Static must drain from a drive tray's steel side plate to the server bay before the connector mates. This part lies between that plate and a plastic rail and makes the contact.

Datum: x outward from the plate, y back, z up (mm).
- Stack between plate and rail: 0.3 at most.
- Rail openings: 15.4 along y by 4.8 high, centred at y 30.3 and 99.6, z 8.6. The rail's outer face is at x 4.4; the bay's metal wall is at x 4.7.
- The tray slides in toward +y and out again; nothing may snag.
- Clear threaded collars, 3.8 across, at y 17 and 118.6, z 9.35, and peg heads, 3.6 across, at y 56.5 and 133.1, z 6.
- A rail key fills y 116.2 to 122.8 below z 5.5.
- A 2.6 screw at y -4.5, z 7.7 clamps the front end to another earthed sheet.
- The rail has a spare M3 screw hole at y 77, z 9.35; keep it open.
- The plate's top is at z 19.5; above it, the space inward of this part is free.
- Two light pipes, 2.5 across, lie along the rail at z 15.1 and 20.7, in grooves open toward the plate; this part shuts them in.
- Quantity: 100,000 a year.

Contact through a plastic rail calls for springs that start flat against the plate and reach 4.7 outward. Stainless 301 strip, 0.2 thick, can be both the sheet and the springs, and a progressive die makes it complete.

Two tongues, 3.9 wide, are cut free inside the strip and bent out through the rail's openings. Their free crests stand about 5.06 from the plate, so the bay wall presses them back by roughly 0.36. Each is rooted at the rear and slopes outward toward the front, which leads it past the bay's edge on the way in. Beyond the crest the tip turns back inside the rail's opening, so it cannot catch on the way out.

Round holes of 4.3 clear the collars, and a third keeps the rail's spare screw hole open. Notches in the lower edge clear the peg heads by 0.3 and fit round the key. The front end runs forward under the 2.6 screw. The upper part shuts the light pipes into their grooves. Two shallow ribs and two windows lie along it; the ribs stand 0.2 inward, but start 0.3 above the plate's top and so add nothing to the stack.

CAD program (CadQuery, mm):

```python
"""Right liner. x runs outward from the tray's middle, so the plate's outer face is at x 51.6; y and z are the brief's."""

import math

import cadquery as cq

HALF = 101.6 / 2
PLUG_Y, BASE_Z = 147.1, 3
SCREW_YS = (PLUG_Y - 28.5 - 101.6, PLUG_Y - 28.5)
SPARE_Y, SCREW_Z = SCREW_YS[1] - 41.6, BASE_Z + 6.35
PEG_YS, PEG_Z = (PLUG_Y - 90.6, PLUG_Y - 14), BASE_Z + 3
T = 0.8
FOIL = 0.2
FLANGE_X = HALF + T
RAIL_X = FLANGE_X + FOIL
THREAD_D = 3
PEG_HEAD = (3.6, 0.6)
LINER_ZS, RIGHT_LINER_Z, KEY_YS, KEY_Z = (4.9, 23.2), 4, (116, 123), 5.7
PEG_ROOM = PEG_HEAD[0] / 2 + 0.3
LINER_NOTCHES = sorted([(*KEY_YS, KEY_Z), *((y - PEG_ROOM, y + PEG_ROOM, PEG_Z + PEG_ROOM) for y in PEG_YS)])
RIGHT_LINER = [(-8, RIGHT_LINER_Z, 1), *((y, z, 0.3) for y0, y1, top in LINER_NOTCHES for y, z in ((y0, RIGHT_LINER_Z), (y0, top), (y1, top), (y1, RIGHT_LINER_Z))),
               (144.5, RIGHT_LINER_Z, 5), (144.5, LINER_ZS[1], 2), (-8, LINER_ZS[1], 1)]
LINER_WINDOWS, LINER_WINDOW = [(66, 20.2), (119, 20.2)], (7.5, 2.4)
LINER_RIBS, RIB_Z, RIB_W, RIB_H = [(42, 59), (75, 112)], 20.7, 1.4, 0.2
RIGHT_TONGUES = [(30.3, 8.6), (99.6, 8.6)]
TONGUE_CUT = (14.4, 4.8)
TONGUE_W = 3.9
TONGUE_R = 3
RIGHT_TONGUE = [(7.7, 0), (6.4, 0), (-2.4, 5.6), (-4.9, 3.5)]  # its crest stands proud of the rail, and its tip lies inside the rail's opening
RIGHT_FIXING = (-4.5, 7.7)
BEZEL_SCREW = dict(d=2.6, head=5.2, rim=0.2, length=8)
COLLAR_HOLE = THREAD_D + T + 0.5


def across(x):
    return cq.Workplane("YZ", origin=(x, 0, 0))


def level(z):
    return cq.Workplane("XY", origin=(0, 0, z))


def bent(plane, points, t, radius):
    """The section of a sheet whose middle line runs through the points."""
    points = [cq.Vector(*p) for p in points]
    ways = [(b - a).normalized() for a, b in zip(points, points[1:])]
    sides = [cq.Vector(-w.y, w.x) * (t / 2) for w in ways]
    bends = []
    for p, w0, w1, s0, s1 in zip(points[1:], ways, ways[1:], sides, sides[1:]):
        run = (radius + t / 2) * math.tan(w0.getAngle(w1) / 2)
        bends.append((p - w0 * run, p + w1 * run, s0, s1))

    start, end = points[0] + sides[0], points[-1] + sides[-1]
    section = plane.moveTo(start.x, start.y)
    for a, b, s0, s1 in bends:
        foot = a + s0
        section = section.lineTo(foot.x, foot.y).tangentArcPoint(b + s1, relative=False)
    section = section.lineTo(end.x, end.y)

    start, end = points[0] - sides[0], points[-1] - sides[-1]
    section = section.lineTo(end.x, end.y)
    for a, b, s0, s1 in reversed(bends):
        foot = b - s1
        section = section.lineTo(foot.x, foot.y).tangentArcPoint(a - s0, relative=False)
    return section.lineTo(start.x, start.y).close()


def windows(points, size):
    """Cutters for rounded windows through the liner."""
    return across(FLANGE_X).pushPoints(points).rect(*size).extrude(FOIL).edges("|X").fillet(0.3)


def ribs(x):
    """Ribs pressed up from the plane at x, towards -x."""
    width = RIB_W + 2 * RIB_H
    forms = cq.Workplane("YZ")
    for y0, y1 in LINER_RIBS:
        rib = across(x).center((y0 + y1) / 2, RIB_Z).slot2D(y1 - y0 + width, width).extrude(-RIB_H, taper=45)
        forms = forms.add(rib)
    return forms


# Stainless strip between rail and plate; its tongues reach through the rail to earth on the bay.
strip = across(FLANGE_X).polyline([c[:2] for c in RIGHT_LINER]).close().extrude(FOIL)
middle = FLANGE_X + FOIL / 2
for y, z, radius in RIGHT_LINER:
    strip = strip.edges(cq.selectors.NearestToPointSelector((middle, y, z))).fillet(radius)

strip = strip.cut(windows(RIGHT_TONGUES, TONGUE_CUT)).cut(windows(LINER_WINDOWS, LINER_WINDOW))

screws = [(y, SCREW_Z) for y in (*SCREW_YS, SPARE_Y)]
strip = strip.cut(across(FLANGE_X).pushPoints(screws).circle(COLLAR_HOLE / 2).extrude(FOIL))
strip = strip.cut(across(FLANGE_X).center(*RIGHT_FIXING).circle((BEZEL_SCREW["d"] + 0.3) / 2).extrude(FOIL))

for y, z in RIGHT_TONGUES:
    line = [(middle + out, y + along) for along, out in RIGHT_TONGUE]
    strip = strip.union(bent(level(z - TONGUE_W / 2), line, FOIL, TONGUE_R).extrude(TONGUE_W))

for rib in ribs(FLANGE_X).vals():
    strip = strip.union(cq.Workplane(obj=rib))
for rib in ribs(RAIL_X).vals():
    strip = strip.cut(cq.Workplane(obj=rib))

result = strip
```
